- Stores the slack length of a push chain inside a window opener's bar, and ties the gear case and two carriers into one unit.
- Datum: x from the sprocket's axis; y outdoors and z up from the bar's centre line.
- Chain: pin line y = -6.8, middle z = -10.5. It reaches 5 mm to the front of that line and 3.4 mm to the rear. Inner plates are 3 mm apart, rollers 5 mm. A tail pin hangs 7 mm below the middle.
- The tail returns from a guide whose top is at z = -9.25.
- Room: x from 22 to 327.2; housing floor z = -20.2, front wall y = -13.2, corner R2.2.
- Gear case and carriers rest above at z = -6. Screws from below: M3 at (27.3, 5.5), 2.2 mm at (144, 3.5) and (318, 3.5).
- Unloaded chain, sliding; 0 to 45 °C.
- 20,000 a year.

The chain only slides here, so I want a long, slippery channel of constant section. An acetal profile is extruded, sawn to 303.8 mm and finished with a little milling.

The channel is 8.8 mm wide inside, 0.4 mm more than the chain, with 1 mm walls. A rib from the front wall reaches between the inner plates, and the upper ones ride on it. Its top is 0.1 mm below them, so the chain hangs at the right height and the tail pin clears the floor.

A returning tail could catch the rib's end. The rib therefore begins 0.85 mm below the guide's top and rises at 15°.

From the rear wall a 1.6 mm flange runs out to y = 9.3. Gear case and carriers are screwed on it.

Acetal grows: 303.8 mm x 110 x 10⁻⁶ x 25 K is 0.84 mm, so I leave 1 mm free at the far end.

The model, in build123d:

```python
"""Chain rail. x = 0 is its near end, 22.4 mm beyond the sprocket's axis; y and z run from the bar's centre line."""

import math
from build123d import *

BAR_H, BAR_D, BAR_R = 46, 32, 5  # sleeve and caps
SLEEVE_WALL, SLIDE_GAP = 1.2, 0.3
HOUSING_H, HOUSING_D, HOUSING_R = (size - n * (SLEEVE_WALL + SLIDE_GAP) for size, n in ((BAR_H, 2), (BAR_D, 2), (BAR_R, 1)))
HOUSING_WALL = 1.3
ROOM_Z = HOUSING_H / 2 - HOUSING_WALL
ROOM_R = HOUSING_R - HOUSING_WALL
FIT = 0.25
HOUSING_END = 383
ST_CLEAR = 2.4
PLUG_T = 1.8
PITCH = 8
LOBE_R = 3.4
BACK = 5
INNER_GAP = 3
ROLLER_D = 5
CHAIN_Z = -10.5
DRIVE_X = 54
SPROCKET_TEETH = 6
PITCH_R = PITCH / 2 / math.sin(math.pi / SPROCKET_TEETH)
AXIS_Y = 1.2
SHELL_X1 = 22
DECK_Z = -6
RAIL_SCREW_AT = (27.3, 5.5)
M3_CLEAR = 3.4
STORE_Y = AXIS_Y - PITCH_R  # the pin line in the store
RAIL_GROWTH = 1  # at its free end, for 45 C
RAIL_X, RAIL_WALL, RIB_T, CHAIN_PLAY = DRIVE_X + SHELL_X1 + 0.4, 1, 2.2, 0.15
RAIL_L = HOUSING_END - PLUG_T - RAIL_GROWTH - RAIL_X
RAIL_Y0, RAIL_Y1 = STORE_Y - BACK - FIT - RAIL_WALL, STORE_Y + LOBE_R + CHAIN_PLAY + RAIL_WALL
RIB_Y, RIB_TOP = STORE_Y - ROLLER_D / 2 - CHAIN_PLAY, CHAIN_Z + INNER_GAP / 2 - 0.1  # the upper inner plates ride on it
RAMP_DROP, RAMP_ANGLE, RAIL_LEAD_IN = 1, 15, 0.6  # the rib begins 0.85 below the guide's top, and lifts the returning tail
SPINE_T, SPINE_Y = 1.6, 9.3  # the rail's flange, which joins gear case and carriers into one cartridge
CARRIER_SCREW_XS, CARRIER_SCREW_Y = (198, 372), 3.5  # x from the bar's cable end, which lies DRIVE_X before the sprocket's axis
CUT = Mode.SUBTRACT
UP = (Align.CENTER, Align.CENTER, Align.MIN)


def slope(degrees):
    return math.tan(math.radians(degrees))


def oblong(u0, u1, v0, v1, radius=0.0):
    with BuildSketch() as outline:
        with Locations(((u0 + u1) / 2, (v0 + v1) / 2)):
            if radius > 0:
                RectangleRounded(u1 - u0, v1 - v0, radius)
            else:
                Rectangle(u1 - u0, v1 - v0)
    return outline.sketch


def post(at, d, w0, w1, draft=0.0, on=Plane.XY, mode=Mode.ADD):
    """A boss or hole of diameter d at height w0 over the plane, which narrows by its draft toward w1."""
    root = Plane(on.from_local_coords((*at, w0)), z_dir=on.z_dir * math.copysign(1, w1 - w0))
    with Locations(root):
        if draft:
            return Cone(d / 2, d / 2 - abs(w1 - w0) * slope(draft), abs(w1 - w0), align=UP, mode=mode)
        return Cylinder(d / 2, abs(w1 - w0), align=UP, mode=mode)


def rail_section():
    with BuildSketch() as section:
        add(oblong(RAIL_Y0, RAIL_Y1, -ROOM_Z, DECK_Z))
        fillet(section.vertices().sort_by_distance((RAIL_Y0, -ROOM_Z, 0))[0], ROOM_R + 0.1)
        add(oblong(RAIL_Y1, SPINE_Y, DECK_Z - SPINE_T, DECK_Z))
        fillet(section.vertices().sort_by_distance((RAIL_Y1, DECK_Z - SPINE_T, 0))[0], RAIL_WALL)
        with BuildSketch(mode=CUT) as channel:
            add(oblong(RAIL_Y0 + RAIL_WALL, RAIL_Y1 - RAIL_WALL, RAIL_WALL - ROOM_Z, 0))
            fillet(channel.vertices().group_by(Axis.Y)[0], ROOM_R + 0.1 - RAIL_WALL)
        add(oblong(RAIL_Y0 + 0.1, RIB_Y, RIB_TOP - RIB_T, RIB_TOP, 0.5))
    return section.sketch


RAIL_HOLES = [(DRIVE_X + RAIL_SCREW_AT[0] - RAIL_X, RAIL_SCREW_AT[1], M3_CLEAR), *[(x - RAIL_X, CARRIER_SCREW_Y, ST_CLEAR) for x in CARRIER_SCREW_XS]]
RAMP_L = (DECK_Z - RIB_TOP + RAMP_DROP) / slope(RAMP_ANGLE)

with BuildPart() as rail:
    extrude(Plane.YZ * rail_section(), RAIL_L, dir=(1, 0, 0))
    with BuildSketch(Plane.XZ.offset(-RIB_Y)):  # the ramp on rib and front wall
        Polygon((0, RIB_TOP - RAMP_DROP), (RAMP_L, DECK_Z), (0, DECK_Z), align=None)
    extrude(amount=RIB_Y - RAIL_Y0, mode=CUT)
    with BuildSketch():  # the edge that leads into the housing
        Polygon((RAIL_L - RAIL_LEAD_IN, RAIL_Y0), (RAIL_L, RAIL_Y0), (RAIL_L, RAIL_Y0 + RAIL_LEAD_IN), align=None)
    extrude(amount=-ROOM_Z, mode=CUT)
    for x, y, d in RAIL_HOLES:
        post((x, y), d, DECK_Z, -ROOM_Z, mode=CUT)

result = rail.part
```
